- Rear layer of a CF160 vacuum flange, 203 mm outside and 22.3 mm thick in all. It joins the flange to the chamber's tube.
- Measured from the flange's front face, the bonded steel, copper and titanium layers end at 7.8 mm. This part fills the rest.
- The tube is aluminium 6061-T6, 152.4 mm outside with a 3.2 mm wall. Its square end must stand 19.3 mm behind the front face.
- The tube is welded by hand from inside the bore, 2 mm deep, and held by short stitches outside. The bond at 7.8 mm must stay below 300 °C.
- Twenty M8 bolts on a 181 mm circle come from the front and need thread here too. The front face has two opposite leak-check grooves, each midway between two bolts.
- Air thrust 2.2 kN towards the tube; 14 N m of bending from a valve on the front; bake at 150 °C.
- 80 needed a year.

The tube is 6061-T6, so this layer is too, and the weld joins like to like. It is 14.5 mm thick and turned after bonding.

A socket 153.2 mm in diameter and 3 mm deep takes the tube with 0.8 mm of play, as drawn tube needs. Its floor squares the tube, sets the length and takes the air thrust. A 0.8 mm chamfer leads the tube in.

The 146.0 mm bore continues the tube's. Where they meet, a bevel 2 mm deep and 2.5 mm long forms this part's half of the weld's vee. From its edge to the bond there are 9.0 mm of aluminium, which spread the welding heat; a chill and short runs are still needed.

The M8 holes run right through, with small countersinks at the back. They start 9.9 mm outside the socket's wall, which leaves room for the stitches. The rim has a 0.6 mm chamfer.

CAD program (OpenSCAD, mm):

```openscad
// CF160 flange back.

$fn = 96;
eps = 0.01;

WALL = 3.2;  // of the chamber's tube: 1/8 in, drawn seamless, the outside within 0.25; it would buckle at about 15 bar
COPPER = 0.5;
TITANIUM = 0.3;  // keeps the copper from the aluminium
RIM_CHAMFER = 0.6;
HOLE_CHAMFER = 0.3;
THROAT = 2;  // depth of each seal weld
VEE_WIDTH = 5;  // width of its groove at a flange

// CF160: a fixed, tapped CF flange to ISO 3669, and its tube
outside = 203;
thick = 22.3;
bolt_circle = 181;
bolts = 20;
thread = 8;  // metric coarse, the series
tube = 152.4;
play = 0.8;  // of the tube in its socket, on the diameter, and the socket's lead-in
steel = 7;  // thickness of the stainless layer
socket = 3;  // depth of the tube's seat, in the aluminium only

bore = tube - 2 * WALL;
bond = steel + COPPER + TITANIUM;  // from the face to the aluminium

// The holes straddle the leak-check grooves, which lie along y.
module bolt_pattern() {
    for (i = [0 : bolts - 1])
        rotate([0, 0, 90 + (i + 0.5) * 360 / bolts])
            translate([bolt_circle / 2, 0, 0])
                children();
}

// Half section, with the socket and the vee that the tube's end and the flange form together.
module profile() {
    r = bore / 2;
    socket_r = (tube + play) / 2;
    seat = socket - thick;
    polygon([
        [r, -bond],
        [outside / 2, -bond],
        [outside / 2, RIM_CHAMFER - thick],
        [outside / 2 - RIM_CHAMFER, -thick],
        [socket_r + play, -thick],
        [socket_r, play - thick],
        [socket_r, seat],
        [r + THROAT, seat],
        [r, seat + VEE_WIDTH / 2]
    ]);
}

// A through hole, countersunk at the rear.
module bolt_hole() {
    translate([0, 0, -thick - eps]) {
        cylinder(h = thick - bond + 2 * eps, d = thread);
        cylinder(h = HOLE_CHAMFER + eps, r1 = thread / 2 + HOLE_CHAMFER + eps, r2 = thread / 2);
    }
}

difference() {
    rotate_extrude($fn = 360) profile();
    bolt_pattern() bolt_hole();
}
```
